Behind the lower edge of a 3 mm ASA front panel sits a piece that holds a touch switch and ties the panel to the cabinet; 200 a year. Heights are from the floor, x from the middle, depth from the panel's rear face.

- The panel ends at height 460. Below it hangs a loose door in the same plane, whose top is pushed in by up to 2.5 mm to open it.
- Touch switch: M22 thread, at x = 0, height 494.
- A metal shelf's front face lies at depth 8. It has M4 nuts at x = ±90, height 426, for countersunk screws, and between them a door latch 13 mm in diameter.
- A display begins at height 528. Its lower lugs lie at depth 8 and take 2.9 mm tapping screws at x = ±90, height 520.

A shove on the switch can reach 200 N. Rain may get behind the door.

Shelf and display lugs both lie at depth 8, so a flat 8 mm plate reaches them without spacers. ASA bonds well to the ASA panel and grows with it in the sun.

The outline is 224 × 117 mm, from height 410 to 527, just under the display. It is routed with its holes, since a laser would melt so thick an edge and drive hydrogen cyanide out of the ASA. The holes are 22.3 mm for the switch and 16 mm round the latch. Everything below height 460 is then routed 2.5 mm deeper, which gives the door its room to be pushed in. The two M4 heads are sunk into that lower face, so the door can't strike them. The display's screws bite in 2.3 mm pilots.

A shove of 200 N acts 68 mm above the shelf's screws. There the plate is 5.5 mm thick, and 190 mm of width remain beside the holes: 13.6 N m gives 14 MPa, about a third of what ASA bears.

The part in CadQuery (millimetres):

```python
"""Disc carrier. y is the height from the floor; z points out of the front from the panel's rear face, so depths are negative."""

import cadquery as cq


def both(value):
    return (-value, value)


FASCIA_Z = 460
SCREEN_H = 298
SCREEN_Z = 685
SCREEN_RIM = 8
DISC_Z = 494
CARRIER_T, CARRIER_SCREW_X, CARRIER_SCREW_Z = 8, 90, 426
PUSH_IN, RELIEF_Z = 2.5, (130, FASCIA_Z)  # room behind the lower panel, whose top is pushed in to work its latch
EAR_X = 90
EAR_Z = 165
SINK_D = 9  # ISO 10642 M4
SHELF_HALF = 112
PILOT = {2.9: 2.3, 3.5: 2.8, 4.2: 3.3}  # for tapping screws
CLEAR = {2.9: 3.2, 3: 3.4, 3.5: 4, 4: 4.5, 4.2: 4.5, 5: 5.5, 8: 9}

CARRIER_Z = (CARRIER_SCREW_Z - 16, SCREEN_Z - SCREEN_H / 2 - SCREEN_RIM - 1)

relief = cq.Workplane("XY", origin=(0, RELIEF_Z[0], -PUSH_IN)).box(
    2 * SHELF_HALF, RELIEF_Z[1] - RELIEF_Z[0], PUSH_IN, centered=(True, False, False)
)

# Bonded behind the fascia's lower edge
result = (
    cq.Workplane("XY")
    .moveTo(0, sum(CARRIER_Z) / 2)
    .rect(2 * SHELF_HALF, CARRIER_Z[1] - CARRIER_Z[0])
    .extrude(-CARRIER_T)
    .edges("|Z")
    .fillet(5)
    .cut(relief)
    .pushPoints([(0, DISC_Z)])
    .hole(22.3)
    .pushPoints([(0, CARRIER_SCREW_Z)])
    .hole(16)
    .pushPoints([(x, SCREEN_Z - EAR_Z) for x in both(EAR_X)])
    .hole(PILOT[2.9])
    .copyWorkplane(cq.Workplane("XY", origin=(0, 0, -PUSH_IN)))
    .pushPoints([(x, CARRIER_SCREW_Z) for x in both(CARRIER_SCREW_X)])
    .cskHole(CLEAR[4], SINK_D, 90)
)
```
